- Purpose: keep rain and flood water out of the open top of a gear hub under its indicator cap.
- Hub end (datum, centre on its axis): flat, 78.9 mm across inside its chamfer. Its bore is 52 mm, with two keyways whose corners reach a radius of 29.6.
- Cap: a flat steel plate, 94 mm across, held by two M5 screws at a radius of 32, opposite each other. An M3 thread for a pointer goes right through its middle.
- The cap overhangs a fixed housing ring that is level with the hub's end. It turns 90° with the hub and must clear that ring by about 0.8 mm.
- Grease may touch the part from below.
- 400 needed a year.

The gasket seals and also spaces: squeezed, it sets the cap's height over the fixed ring. Sheet of 1 mm pressed to 0.8 is squeezed by 20 % and keeps the cap clear. NBR stands both water and grease.

It is a plain disc, 78 mm across, which stays inside the hub's chamfer. Outside the keyways' corners a ring 9.4 mm wide is clamped, of which 4.2 mm is left outside the screw holes.

The middle is left whole. Water that creeps down the pointer's thread then ends on top of the rubber and not in the hub's bore. The only openings are two 5.5 mm holes for the cap's screws. A flat outline like this is laser cut from sheet, without a tool.

The model, in build123d:

```python
"""Cap gasket. It keeps the rain out of the gear hub's bore."""

from math import cos, radians, sin
from build123d import *

JOURNAL_D = 80
GASKET_T = 1
POINTER_SHUT = -70
CLEARANCE = {3: 3.4, 4: 4.5, 5: 5.5, 6: 6.6, 8: 9, 10: 11, 12: 13.5, 14: 15.5, 20: 22}  # ISO 273
ACROSS = {"X": Plane.YZ, "Y": Plane.ZX, "Z": Plane.XY}  # places across an axis are (y, z), (z, x), (x, y)


def polar(r, angle):
    return r * cos(radians(angle)), r * sin(radians(angle))


def circle_of(r, count, start=0, centre=(0, 0)):
    return [(centre[0] + u, centre[1] + v) for u, v in (polar(r, start + 360 * k / count) for k in range(count))]


DIAL_SCREWS = circle_of(32, 2, POINTER_SHUT + 90)


def slab(sketch, start, end, axis="Z", mode=Mode.ADD, taper=0):
    """Extrudes a sketch along an axis from one level to another."""
    extrude(ACROSS[axis].offset(start) * sketch, abs(end - start), dir=ACROSS[axis].z_dir * (1 if end > start else -1), taper=taper, mode=mode)


def discs(d, places=((0, 0),)):
    with BuildSketch() as sketch:
        with Locations(*places):
            Circle(d / 2)
    return sketch.sketch


def boss(d, start, end, axis="Z", places=((0, 0),)):
    slab(discs(d, places), start, end, axis)


def bore(d, start, end, axis="Z", places=((0, 0),)):
    slab(discs(d, places), start, end, axis, Mode.SUBTRACT)


with BuildPart() as gasket:
    boss(JOURNAL_D - 2, 0, GASKET_T)
    bore(CLEARANCE[5], 0, GASKET_T, places=DIAL_SCREWS)

result = gasket.part
```
